The centre of a soft gripper carries three finger elbows and shares out their air. Datum: tool axis and top face; finger 1 at 0°.

- Plate above: 20 mm recess, 2.5 deep. On a 42 mm circle, a 5 mm hole at 0° and M3 threads at 60°, 180°, 300°.
- Wrist screw heads, 10 mm wide, hang 4 mm below the plate at 90° and 270°, on a 50 mm circle.
- Elbow faces (D, 22 × 21 mm, round side up): centres 18.5 mm out, 24.7 mm down, at 0°, 120°, 240°; the hub's seats look 30° below horizontal.
- Elbow plugs: neck 10.9, nose 9.3 with O-ring, 10 long. Lugs 6.5 and 4.5 wide, 2.47 to 5 in, radius 7.6, locked at 155° and 335° after 60°. Catch dimple: radius 9.5, 227°. Angles anticlockwise from the round side, seen from inside.
- Tilt: 0.65 Nm.
- 4 mm tubes: finger air, -0.5 to 1 bar; separate suction to a central G1/8 cup.
- 200 a year.

Two air circuits have to cross inside a small body without meeting. Sintered PA12 allows curved 4 mm ducts with no drillings to plug, and needs no mould.

One port leads to a 7 mm chamber where the three socket axes meet. The other passes it and runs down to the G1/8 thread, tapped in a hole 8 mm deep. Both ports are bored for headed M5 inserts, on which the fittings seal.

The body is 50 mm across and tapers to 32 mm at the foot. Each elbow gets a flat seat and a milled socket: an 11 mm mouth, ledges 2.5 mm in for the lugs, a 9.4 mm sealing bore, and a hole for a sprung ball.

A 19.7 mm pilot centres the hub, and a 4.7 mm peg sets its angle. Two 12 mm scallops clear the wrist screw heads. Between the elbows, upright recesses let M3 screws in from below, with 5 mm holes for steel sleeves that take their clamp.

The model, in FreeCAD:

```python
"""Hub."""

import math
import FreeCAD as App
import Part
from FreeCAD import Vector

FINGER_ANGLES = (0, 120, 240)
LEAD_IN, SINTER_PLAY = 0.4, 0.3
WRIST_CIRCLE, WRIST_ANGLES = 50, (90, 270)
HUB_CIRCLE, HUB_SCREW_ANGLES = 42, (60, 180, 300)
HUB_HEAD_ROOM_D = 6.2
HUB_SLEEVE_D = 5
HUB_SLEEVE_L = 8.5
HUB_PILOT_D = 20
HUB_PILOT_H = 2
INSERT_HOLE_D, PEG_H, PEG_ANGLE = 5, 3, 0  # the peg's hole in the plate is drilled like those for the plate's M3 thread inserts
HUB_D, HUB_FOOT_D, HUB_H, HUB_KNEE, HUB_KNEE_R, HUB_EDGE_R = 50, 32, 35, 16.5, 22, 1
SCALLOP_D, SCALLOP_DEPTH = 12, 10
OVAL_D, OVAL_CIRCLE, OVAL_TOP, OVAL_END_R = 8, 43, 13.5, 3
PORT_ANGLES, PORT_DROP, PORT_FACE, PORT_SPOT_D = (-17, 17), 6, 24.6, 8.8  # to the fingers, to the suction cup
PORT_INSERT_D = 7.1
PORT_HEAD_T = 1
PORT_BOND, PORT_DEPTH = 0.1, 6.5  # epoxy fills the insert's knurl and the gap round it, and shuts that way to the air
CHANNEL_D, CHANNEL_BEND_R, PLENUM_D = 4, 4, 7
FEED_TURN, BYPASS_TURN = 10, 12.5  # the radii at which the two ducts turn down
BYPASS_RADIUS, BYPASS_ANGLE, BYPASS_L = 7.5, 60, 7
CUP_CORE_D = 8.8
CUP_PORT_DEPTH = 8
D_WIDTH, D_DEPTH, D_CORNER = 22, 21, 1.2
CREASE_RADIUS = 21.5
CREASE_DROP = 38.5
BEND = 60
UPPER_LEG = 9.5
MOUTH_D = 11
BORE_D = 9.4
SOCKET_DEPTH = 10.5
ENTRY = 0.6
LUGS = ((155, 6.5), (335, 4.5))  # place and width; being unequal, they enter one way round only
LUG_R = 7.6
LUG_PLAY = 0.4
LEDGE = 2.5
TRACK_TOP = 5.5
LOCK_TURN, RUN_OUT, RUN_OUT_D, RUN_OUT_H = 60, 10, 9, 1  # the slot cutter that finishes each ledge runs out under the stop
RING_LEAD, RING_LEAD_ANGLE = 0.5, 30
PLUNGER_L = 6
PLUNGER_HOLE_D = 4.9
CATCH_RADIUS, CATCH_ANGLE = 9.5, 227
D_CENTRE = D_DEPTH / 2
TRACK_R = LUG_R + LUG_PLAY
RING_LEAD_H = RING_LEAD / math.tan(math.radians(RING_LEAD_ANGLE))
ORIGIN = Vector(0, 0, 0)
UP = Vector(0, 0, 1)
DOWN = Vector(0, 0, -1)


def polar(radius, angle, z=0):
    return Vector(radius * math.cos(math.radians(angle)), radius * math.sin(math.radians(angle)), z)


UPPER_JOINT = App.Placement(ORIGIN, App.Rotation(Vector(0, 1, 0), -BEND)) * App.Placement(Vector(D_CENTRE, 0, UPPER_LEG), App.Rotation())
SOCKETS = [App.Placement(polar(CREASE_RADIUS, a, -CREASE_DROP), App.Rotation(UP, a)) * UPPER_JOINT for a in FINGER_ANGLES]  # in the hub
PORTS = [polar(PORT_FACE, a, -PORT_DROP) for a in PORT_ANGLES]


def polygon(points):
    return Part.Face(Part.makePolygon(points + points[:1]))


def rounded_line(points, radii):
    """The edges of a line through the points, each inner corner rounded to its radius."""
    edges, start = [], points[0]
    for before, corner, after, radius in zip(points, points[1:], points[2:], radii):
        back = (before - corner).normalize()
        onward = (after - corner).normalize()
        half = back.getAngle(onward) / 2
        reach = radius / math.tan(half)
        middle = corner + (back + onward).normalize() * (radius / math.sin(half) - radius)
        first, last = corner + back * reach, corner + onward * reach
        edges.append(Part.LineSegment(start, first).toShape())
        edges.append(Part.Arc(first, middle, last).toShape())
        start = last
    edges.append(Part.LineSegment(start, points[-1]).toShape())
    return edges


def d_section():
    """The D outline of an elbow's face and of its seat: its flat side on x = 0, its round back toward +x."""
    half, shoulder = D_WIDTH / 2, D_DEPTH - D_WIDTH / 2
    start, end = Vector(shoulder, half, 0), Vector(shoulder, -half, 0)
    edges = rounded_line([start, Vector(0, half, 0), Vector(0, -half, 0), end], [D_CORNER, D_CORNER])
    edges.append(Part.Arc(end, Vector(shoulder + half, 0, 0), start).toShape())
    return Part.Face(Part.Wire(edges))


def duct(*points):
    """An air channel through the points, with round bends."""
    way = Part.Wire(rounded_line(points, [CHANNEL_BEND_R] * (len(points) - 2)))
    section = Part.Wire([Part.Circle(points[0], points[1] - points[0], CHANNEL_D / 2).toShape()])
    return way.makePipeShell([section], True, False)


def blind_hole(diameter, depth, mouth, direction=DOWN):
    """A flat-bottomed hole from its mouth, with a lead-in."""
    hole = Part.makeCylinder(diameter / 2, depth, mouth, direction)
    return hole.fuse(Part.makeCone(diameter / 2 + LEAD_IN, diameter / 2, LEAD_IN, mouth, direction))


def lug_form(place, across, around):
    """A lug or its slot: one section drawn out along its radius, trimmed by another that is turned about the axis."""
    form = polygon([Vector(0, y, z) for y, z in across]).extrude(Vector(D_CENTRE, 0, 0))
    trim = polygon([Vector(0, -r, z) for r, z in around]).revolve(ORIGIN, UP, 180)
    return form.common(trim).rotated(ORIGIN, UP, place)


def bayonet_socket():
    """The room for the plug: its mouth and sealing bore, two entry slots, their tracks up to a stop just past the click, and the plunger's hole."""
    mouth, bore = MOUTH_D / 2, BORE_D / 2
    profile = [(0, 0), (mouth + ENTRY, 0), (mouth, ENTRY), (mouth, TRACK_TOP), (bore + RING_LEAD, TRACK_TOP), (bore, TRACK_TOP + RING_LEAD_H),
               (bore, SOCKET_DEPTH), (0, SOCKET_DEPTH)]
    socket = polygon([Vector(x, 0, z) for x, z in profile]).revolve(ORIGIN, UP, 360)
    rim = [(0, 0), (TRACK_R + ENTRY, 0), (TRACK_R, ENTRY), (TRACK_R, SOCKET_DEPTH), (0, SOCKET_DEPTH)]
    rooms = []
    for place, width in LUGS:
        half, stop = width / 2 + LUG_PLAY, width / 2 + SINTER_PLAY
        rooms.append(lug_form(place - LOCK_TURN, [(-half - ENTRY, 0), (half + ENTRY, 0), (half, ENTRY), (half, TRACK_TOP), (-half, TRACK_TOP), (-half, ENTRY)], rim))
        track = Part.makeCylinder(TRACK_R, TRACK_TOP - LEDGE, Vector(0, 0, LEDGE), UP, LOCK_TURN)
        rooms.append(track.rotated(ORIGIN, UP, place - LOCK_TURN))
        rooms.append(lug_form(place, [(0, LEDGE), (stop, LEDGE), (stop, TRACK_TOP), (0, TRACK_TOP)], rim))
        run_out = Part.makeCylinder(RUN_OUT_D / 2, RUN_OUT_H, Vector(TRACK_R - RUN_OUT_D / 2, 0, LEDGE), UP, 180)
        rooms.append(run_out.rotated(ORIGIN, UP, place + RUN_OUT))
    rooms.append(blind_hole(PLUNGER_HOLE_D, PLUNGER_L, polar(CATCH_RADIUS, CATCH_ANGLE), UP))
    for room in rooms:
        socket = socket.fuse(room).removeSplitter()
    return socket


socket = SOCKETS[0].Base
plenum = Vector(0, 0, socket.z + socket.x / math.tan(math.radians(BEND)))  # where the three sockets' axes meet

foot, rim = Vector(0, 0, -HUB_H), Vector(HUB_D / 2, 0, -LEAD_IN)
section = rounded_line([foot, Vector(HUB_FOOT_D / 2, 0, -HUB_H), Vector(HUB_D / 2, 0, -HUB_KNEE), rim], [HUB_EDGE_R, HUB_KNEE_R])
section += Part.makePolygon([rim, Vector(HUB_D / 2 - LEAD_IN, 0, 0), ORIGIN, foot]).Edges
hub = Part.Face(Part.Wire(section)).revolve(ORIGIN, UP, 360)

# the pilot centres the hub on the plate, and the peg clocks it
pilot = Part.makeCylinder((HUB_PILOT_D - SINTER_PLAY) / 2, HUB_PILOT_H)
peg = Part.makeCylinder((INSERT_HOLE_D - SINTER_PLAY) / 2, PEG_H, polar(HUB_CIRCLE / 2, PEG_ANGLE))
for boss in (pilot, peg):
    boss = boss.makeChamfer(LEAD_IN, [e for e in boss.Edges if e.BoundBox.ZMin > HUB_PILOT_H / 2])
    hub = hub.fuse(boss).removeSplitter()

# a flat seat for each elbow, with its socket and its channel from the plenum
seat = d_section().extrude(Vector(0, 0, PLUNGER_L)).translated(Vector(-D_CENTRE, 0, 0))
outside = Part.makeBox(200, 200, 100, Vector(-100, -100, -100))
for place in SOCKETS:
    hub = hub.fuse(seat.transformed(place.toMatrix())).removeSplitter()
    hub = hub.cut(outside.transformed(place.toMatrix()))
room = bayonet_socket()
channel = Part.makeCylinder(CHANNEL_D / 2, (plenum - socket).Length - CHANNEL_D / 2)
for place in SOCKETS:
    hub = hub.cut(room.transformed(place.toMatrix()))
    hub = hub.cut(channel.transformed(place.toMatrix()))
hub = hub.cut(Part.makeSphere(PLENUM_D / 2, plenum))

# scallops over the heads of the wrist screws, and the oval recesses between the elbows, from which the hub screws go up
for a in WRIST_ANGLES:
    hub = hub.cut(Part.makeCylinder(SCALLOP_D / 2, SCALLOP_DEPTH, polar(WRIST_CIRCLE / 2, a), DOWN))
oval = Part.makeCylinder(OVAL_D / 2, HUB_H, Vector(0, 0, -HUB_H))
oval = oval.makeFillet(OVAL_END_R, [e for e in oval.Edges if e.BoundBox.ZMin > -HUB_H / 2])
for a in HUB_SCREW_ANGLES:
    hub = hub.cut(oval.translated(Vector(OVAL_CIRCLE / 2, 0, -OVAL_TOP)).rotated(ORIGIN, UP, a))
for a in HUB_SCREW_ANGLES:
    hub = hub.cut(blind_hole(HUB_SLEEVE_D, HUB_SLEEVE_L, polar(HUB_CIRCLE / 2, a)))
    hub = hub.cut(Part.makeCylinder(HUB_HEAD_ROOM_D / 2, HUB_H, polar(HUB_CIRCLE / 2, a, -HUB_SLEEVE_L), DOWN))

# one port feeds the plenum; the other passes it between two sockets, down to the suction cup's thread
for port, a in zip(PORTS, PORT_ANGLES):
    hub = hub.cut(Part.makeCylinder(PORT_INSERT_D / 2 + PORT_BOND, PORT_DEPTH, port, polar(-1, a)))
    hub = hub.cut(Part.makeCylinder(PORT_SPOT_D / 2, HUB_D / 2, polar(PORT_FACE - PORT_HEAD_T, a, -PORT_DROP), polar(1, a)))
hub = hub.cut(duct(PORTS[0], polar(FEED_TURN, PORT_ANGLES[0], -PORT_DROP), plenum))
hub = hub.cut(duct(PORTS[1], polar(BYPASS_TURN, PORT_ANGLES[1], -PORT_DROP), polar(BYPASS_RADIUS, BYPASS_ANGLE, plenum.z),
                   polar(BYPASS_RADIUS, BYPASS_ANGLE, plenum.z - BYPASS_L), Vector(0, 0, CUP_PORT_DEPTH - HUB_H - CHANNEL_D / 2)))
hub = hub.cut(blind_hole(CUP_CORE_D, CUP_PORT_DEPTH, foot, UP))

result = hub.removeSplitter()
Part.show(result)
```
